On the right front wheel, one part must join the steering's tie rod and the brake caliper to the knuckle. Positions are from the wheel axis, in the outer face of the knuckle block.

The block's face is 56 mm long and 77 high, with four M8 threads at 18 mm ahead and behind, above and below. The stub axle's 20 mm spigot passes through the middle, and its flange clamps your part. The caliper stands on the outboard side, on two M8 screws 76 mm ahead, 30 above and below. The tie rod's M10 bolt is upright, 50 mm inboard and 105 behind; its spacer sits on a level face 40 mm above the axis, and the rod pulls 10 mm higher.

The rod may bring 2.5 kN across the vehicle, the caliper 1.7 kN at its pads. Expect water, salt and stones. 100 a year for this side.

The stub axle and caliper want an upright plate, and the tie rod wants a level face. One bend makes both from a single 8 mm sheet of S355, with no weld between them. It is laser-cut, bent at 15 mm inside radius and zinc plated.

The tie rod's force decides the shape. It acts 77 mm behind the block's edge, which gives 192 N m of bending, and 69 mm above the plate's mid-height, which twists it with 172 N m. I therefore carry the web down to 75 mm below the axis. At the block's edge it is about 110 mm high, and bending and twist together come to about 210 MPa. Further back, where it is cut down to 84 mm beside the bend, they come to about 240, against a yield of 355.

The tab that rises to the bend is 48 mm wide. At its foot, 41 mm below the force, it sees 200 MPa. A notch beside it lets the bend run out freely. The arm narrows to 37 mm at the 10.3 mm bolt hole, and further toward its rounded tip.

Toward the front the plate runs out into an ear for the two caliper screws.

The part in CadQuery (millimetres):

```python
"""Right knuckle plate."""

from math import cos, radians, sin
import cadquery as cq

SIDES = (1, -1)  # ahead and behind, or above and below
KINGPIN_X = 275
PLATE_BEND = 15
PLATE_X, PLATE_T, STUB_BOLTS = 295, 8, 18
STEER_ARM, STEER_ARM_TOP = (30, 105), 40  # the tie rod's ball inboard of and behind the kingpin, on which the knuckle turns, 20 inboard of the block's outer face; the arm's face over the axle
KNUCKLE_WEB = 75  # the plate's depth under the axle, where the steering arm twists it
DISC_D = 180
PISTON_D = 26
PISTON_R = (DISC_D - PISTON_D) / 2  # the whole piston bears on the disc
CALIPER_BOLTS = (PISTON_R - 1, 30)
CLEAR = {3: 3.4, 4: 4.5, 5: 5.5, 6: 6.6, 8: 9, 10: 11}


def outline(points, plane, t):
    """A polygon as a sheet of thickness t; a third number rounds its corner."""
    sheet = plane.polyline([p[:2] for p in points]).close().extrude(t)
    for x, y, *r in points:
        if r:
            corner = plane.plane.toWorldCoords((x, y, t / 2)).toTuple()
            sheet = sheet.edges(cq.selectors.NearestToPointSelector(corner)).fillet(r[0])
    return sheet


CALIPER_HOLES = [(CALIPER_BOLTS[0], s * CALIPER_BOLTS[1]) for s in SIDES]
CALIPER_EAR = [(CALIPER_BOLTS[0] + 13, s * (CALIPER_BOLTS[1] + 12), 11) for s in (-1, 1)]


def knuckle_plate():
    """Steering arm and caliper ear of the right knuckle; the origin is on the stub axle's axis, in its inner face."""
    r, ball_y = PLATE_BEND, -STEER_ARM[1]
    edge, tab = STEER_ARM_TOP - PLATE_T - r, (ball_y - 20, ball_y + 28)
    reach = PLATE_X - KINGPIN_X + STEER_ARM[0] - r
    plate = outline(
        [
            (tab[0], edge),
            (tab[0], -40, 16),
            (-85, -KNUCKLE_WEB, 20),
            (-30, -KNUCKLE_WEB, 20),
            *CALIPER_EAR,
            (-34, 38, 12),
            (tab[1] + 14, edge - 8, 5),
            (tab[1], edge - 8, 5),
            (tab[1], edge),
        ],
        cq.Workplane("YZ"),
        PLATE_T,
    )

    # the bend, about an axis along y
    outer = r + PLATE_T
    c, s = cos(radians(45)), sin(radians(45))
    bend = (
        cq.Workplane("XZ", origin=(0, tab[1], 0))
        .moveTo(0, edge)
        .lineTo(PLATE_T, edge)
        .threePointArc((-r + outer * c, edge + outer * s), (-r, edge + outer))
        .lineTo(-r, edge + r)
        .threePointArc((-r + r * c, edge + r * s), (0, edge))
        .close()
        .extrude(tab[1] - tab[0])
    )

    # the steering arm
    arm = outline(
        [
            (-r, tab[1]),
            (-r, tab[0]),
            (-r - 15, tab[0]),
            (-r - reach - 16, ball_y - 14, 12),
            (-r - reach - 16, ball_y + 15, 12),
            (-r - 15, tab[1]),
        ],
        cq.Workplane("XY", origin=(0, 0, STEER_ARM_TOP - PLATE_T)),
        PLATE_T,
    )

    ball_hole = (
        cq.Workplane("XY", origin=(-r - reach, ball_y, STEER_ARM_TOP))
        .circle(10.3 / 2)
        .extrude(PLATE_T + 1, both=True)
    )
    stub_hole = cq.Workplane("YZ").circle(20.4 / 2).extrude(PLATE_T + 1, both=True)
    stub_bolts = (
        cq.Workplane("YZ")
        .rarray(2 * STUB_BOLTS, 2 * STUB_BOLTS, 2, 2)
        .circle(CLEAR[8] / 2)
        .extrude(PLATE_T + 1, both=True)
    )
    caliper_bolts = (
        cq.Workplane("YZ")
        .pushPoints(CALIPER_HOLES)
        .circle(CLEAR[8] / 2)
        .extrude(PLATE_T + 1, both=True)
    )
    return (
        plate.union(bend)
        .union(arm)
        .cut(ball_hole)
        .cut(stub_hole)
        .cut(stub_bolts)
        .cut(caliper_bolts)
    )


result = knuckle_plate()
```
